We are putting an outboard bearing on a lift crank. Its plate stands off the gearbox bracket on three supports, and two of them are this part.

Take the bracket's face as zero. The bracket is painted steel, 12.7 mm thick, with an M10 thread right through at each post. The plate's inner face must lie at 46.2 mm. The plate is aluminium, 19 mm thick, with an 11 mm hole and round it a seat of 17.97 mm diameter, 5 mm deep, for a press fit.

Each post stands 80 mm from the crank's axis. The rod's eye sweeps out to 57.5 mm, so keep the post's radius under 22 mm.

The bearing pushes sideways with about 6 kN when the lift starts, some 2 kN for each support, on every lift. The plate must not creep. Yearly need: 400.

The post is a spacer that a screw squeezes between plate and bracket. It works as long as its foot neither opens nor slides under the side load.

The plate stays parallel on its three supports, so 2 kN over 46.2 mm bends each post with 2 × 23.1 = 46 N m at its ends. A 25.4 mm bar with an 11 mm hole has a section modulus of 1,550 mm³, which makes 30 MPa. An M10 screw tightened to 27 kN presses the 412 mm² foot with 66 MPa. The foot stays shut, with a factor of two.

Only friction keeps the foot from sliding. At a friction of 0.15, 27 kN holds 4 kN against the 2 kN, again a factor of two. Paint under the foot would settle and slacken the screw, so mask a circle of 28 mm round each thread before the bracket is painted.

An 18 mm spigot, 4 mm long, is pressed into the plate. It is 1 mm shorter than the seat, so the shoulder bears and sets the 46.2 mm. The foot is flat, without a spigot. The plate can therefore find its own place on the journal before the screws are tightened.

An M10 x 80 screw passes plate and post and fills the bracket's thread. Mild steel, turned from bar, drilled through and zinc-plated.

The model, in build123d:

```python
"""Bearing post."""

from build123d import *

CLEAR = {3: 3.4, 4: 4.5, 5: 5.5, 6: 6.6, 8: 9, 10: 11}
LEAD_IN = 0.5
CRANK_T = 15
FORK_W = 16.4
CRANK_CHEEK = 12
CRANK_H, CRANK_Y = CRANK_T + FORK_W + CRANK_CHEEK, CRANK_T + FORK_W / 2
JOURNAL_ROOT = CRANK_H + 1
BRACKET_Y = 25
BEARING_Y = CRANK_Y - JOURNAL_ROOT
BEARING_POST_D = 25.4
POST_SPIGOT = 18
POST_SPIGOT_H = 4
BEARING_POST_L = BRACKET_Y - BEARING_Y


def holes(places, d, plane=Plane.XY):
    with Locations(plane), Locations(*places):
        Hole(d / 2)


def rod(d, z0, z1, mode=Mode.ADD):
    with Locations((0, 0, z0)):
        Cylinder(d / 2, z1 - z0, align=(Align.CENTER, Align.CENTER, Align.MIN), mode=mode)


length = BEARING_POST_L

with BuildPart() as post:
    rod(BEARING_POST_D, 0, length)
    rod(POST_SPIGOT, length, length + POST_SPIGOT_H)
    chamfer(post.edges().group_by(Axis.Z)[-1], LEAD_IN)
    holes([(0, 0)], CLEAR[10])

result = post.part
```
